Part of a cuff that ties a child's right lower leg to a powered orthosis; it sits between the leg and the machine, on the leg's outer side. Datum: axis of the cuff rod, in the orthosis's middle plane.

- Rod: 12 mm steel with a flat 5 mm ahead of its axis, ending 54 mm inward of the datum. It is bonded in and must not turn.
- The rod's holder ends 24 mm inward.
- The orthosis's cover reaches 38.8 mm inward, and its front face lies 12.8 mm behind the datum.
- The leg's axis runs 43 mm behind and 99.5 mm inward. The cuff's middle is 24 mm lower than the rod.
- A 38 mm strap lies round the leg, its outside at 50 mm radius. Two bars inside it, 52° either side of the shell's middle, each have two M5 threads 22 mm apart.
- The leg pushes with up to 250 N.
- Wiped clean daily; 60 a year.

A curved shell with an offset boss would need a mould with side cores, which 60 a year don't repay. I print it in black PA12 powder and smooth it so it wipes clean.

The shell covers 130° at 50 mm inside radius, is 50 mm wide to back the whole strap, and 10 mm thick. Its outside comes to 99.5 - 60 = 39.5 mm inward, 0.7 mm clear of the cover, so it can't be thicker. Each strap screw has an 11 mm seat sunk 5 mm into the outside. That leaves 5 mm under its head, and the heads stay below the surface. In front the boss stands over the seats: the lower one notches its end, and the upper one becomes a well about 15 mm deep. A cloth doesn't reach the bottom of that well, so I close it with a plug of soft silicone cord, 12 mm across so that it grips in the 11 mm well. The cord is solid, as cut foam would hold dirt. The plug is pressed in over the screw's head once the strap is screwed on, and trimmed flush with the boss, so the cloth runs across it. To change the strap, the plug is pulled out and a new one fitted.

The boss is a 24 mm wide slot shape that bridges the 24 mm drop from rod to cuff. It starts 26 mm inward, 2 mm clear of the holder. Its socket is 28 mm deep, with 0.15 mm of room for adhesive and a flat that matches the rod's. The push gives about 250 × 0.06 = 15 N m at the socket and an edge pressure near 10 MPa, which PA12 bears. It also acts 24 mm below the rod, and twists the socket with 250 × 0.024 = 6 N m. The bond takes that at about 1.2 MPa. The flat alone would see near 60 MPa, too much for PA12, so the socket is roughened before the rod is bonded in.

The model, in CadQuery:

```python
"""Right calf shell.

x runs up the leg, y to the rear and z outward. The origin lies in the orthosis's middle plane, 53 mm behind the rod's axis.
"""

import math
import cadquery as cq

CLEAR = {2: 2.4, 3: 3.4, 4: 4.5, 5: 5.5, 6: 6.6, 8: 9, 12: 13}
WEB_T = 2
ROD_B = 53
ROD_D = 12
ROD_W = (-54, 20)
ROD_FLAT = 5
CALF_CUFF = (48, 56, 38, 50, (-24, 10, -99.5))
SHELL_ARC, SHELL_T, LUG_D, STRAP_SCREW_ARC = 130, 10, 24, 52
STRAP_SCREW_Z = (-11, 11)
STRAP_SEAT = (7, 11)


def polar(r, degrees, about=(0, 0)):
    return about[0] + r * math.cos(math.radians(degrees)), about[1] + r * math.sin(math.radians(degrees))


def hoop(r, t, width, angle):
    """A strip rolled to the inside radius r about x, centred on +z."""
    start, end = 90 - angle / 2, 90 + angle / 2
    return (
        cq.Workplane("YZ", origin=(-width / 2, 0, 0))
        .moveTo(*polar(r, start))
        .threePointArc((0, r), polar(r, end))
        .lineTo(*polar(r + t, end))
        .threePointArc((0, r + t), polar(r + t, start))
        .close()
        .extrude(width)
    )


cuff = CALF_CUFF
side = -1

r, _, _, width, (t, b, w) = cuff
shell = hoop(r + WEB_T, SHELL_T, width, SHELL_ARC).translate((t, side * b, w))
lug = (
    cq.Workplane("XY", origin=(t / 2, side * ROD_B, -26))
    .slot2D(abs(t) + LUG_D, LUG_D)
    .extrude(-46)
)
bore = cq.Workplane("YZ", origin=(t - 100, side * b, w)).circle(r + WEB_T).extrude(200)
shell = shell.union(lug).cut(bore)

# the strap's screws; a silicone plug closes the well through the boss
for k in (-1, 1):
    out = cq.Plane(origin=(t, side * b, w), xDir=(1, 0, 0), normal=(0, *polar(1, 90 + k * STRAP_SCREW_ARC)))
    points = [(z, 0) for z in STRAP_SCREW_Z]
    screws = (
        cq.Workplane(out)
        .workplane(offset=r + STRAP_SEAT[0] - SHELL_T)
        .pushPoints(points)
        .circle(CLEAR[5] / 2)
        .extrude(2 * SHELL_T)
    )
    wells = (
        cq.Workplane(out)
        .workplane(offset=r + STRAP_SEAT[0])
        .pushPoints(points)
        .circle(STRAP_SEAT[1] / 2)
        .extrude(LUG_D)
    )
    shell = shell.cut(screws).cut(wells)

# a socket with the rod's flat
socket = (
    cq.Sketch()
    .circle(ROD_D / 2 + 0.15)
    .push([(0, side * (ROD_FLAT + 0.15 + ROD_D / 2))])
    .rect(ROD_D, ROD_D, mode="s")
)
shell = shell.cut(
    cq.Workplane("XY", origin=(0, side * ROD_B, ROD_W[0])).placeSketch(socket).extrude(30)
)

result = shell
```
